A rubber bumper runs round the edge of a low robot vehicle. Its back is 40 mm high, but the steel ledge behind it is only 8 mm thick. Along each straight side something must back the bumper below the ledge.

Measured from the ledge's underside, and from the middle of the side:
- The bumper's back is flush with the ledge's edge and reaches 32 mm down, the last 10 mm of it rounded away from that plane.
- Its M5 screws pass from inside at 12 mm down, at 260 and 780 mm either way.
- An electric lead in a sleeve passes through a 7 mm hole at -835, also 12 down.
- The rims of the two ends start at 890 mm either way.
- A knock of 400 N may land on its lower edge.
- There is 20 mm of room inward.
- 120 pieces a year; wet and salty.

The part is a straight wall under the edge of a ledge, so flat bar does it: S235, 30 x 5 mm, sawn to 1,780 so that it meets the end rims. Folding the ledge itself down would need a heavy 8 mm bend for the same result.

With 30 mm of height it backs all of the bumper's flat, which ends 22 mm down, and stands behind the rounding to within 2 mm of the lower edge. A knock of 400 N there, spread over 100 mm of length, bends it with 12 N m at the ledge: 12,000 / (100 x 25 / 6) = 29 MPa.

Four 5.5 mm holes pass the screws and one of 7 mm the lead. They lie 12 mm from the upper edge, 3 above the bar's middle, so the bar has a right way up for welding. It has a right way round too: seen from outside the vehicle, the lead's hole is near the left end. Once welded, the bar is painted with the frame against wet and salt.

The part in build123d (millimetres):

```python
"""Side rim. z = 0 is the height of its holes, 12 below the ledge's underside; x = 0 is the vehicle's middle, 785 in from the ledge's edge."""

from build123d import *

WIDTH = 1620
BUMPER_W = 25
BUMPER_H = 40
BUMPER_JOINT_Y = 890
LEDGE_X = WIDTH / 2 - BUMPER_W
LEDGE_Z, PLATE = 175, 8  # top of the ledge; thickness of the frame's plates
UNDER_LEDGE = LEDGE_Z - PLATE
BUMPER_Z = LEDGE_Z - BUMPER_H / 2
RIM_T, RIM_H = 5, 30
SIDE_BUMPER_SCREWS = (-780, -260, 260, 780)
SIDE_LEAD_Y = -835
LEAD_HOLE = 7
CLEAR = {3: 3.4, 4: 4.5, 5: 5.5, 6: 6.6, 8: 9, 10: 11, 12: 13.5, 16: 17.5}
HIGH = (Align.CENTER, Align.CENTER, Align.MAX)


def side_plane(x):
    """Looks along +x; its points are (y, z)."""
    return Plane.YZ.offset(x)


def holes(plane, points, d, depth):
    """Holes that go from the plane against its normal."""
    with Locations(plane), Locations(*points):
        Cylinder(d / 2, depth, align=HIGH, mode=Mode.SUBTRACT)


def flat_section(t, h):
    with BuildSketch() as section:
        Rectangle(t, h)
    return section.sketch


RIM_LAYER = (-RIM_T / 2, UNDER_LEDGE - RIM_H / 2 - BUMPER_Z, CLEAR[5], -RIM_T, RIM_T)
section = flat_section(RIM_T, RIM_H)
layer = RIM_LAYER
gap = 0

out, up, screw, face, wall = layer
with BuildPart() as run:
    extrude(Plane.XZ * Pos(LEDGE_X + out, up) * section, amount=BUMPER_JOINT_Y - gap / 2, both=True)
    if screw:
        holes(side_plane(LEDGE_X + face + wall), [(y, 0) for y in SIDE_BUMPER_SCREWS], screw, wall)
        holes(side_plane(LEDGE_X + face + wall), [(SIDE_LEAD_Y, 0)], LEAD_HOLE, wall)

result = run.part
```
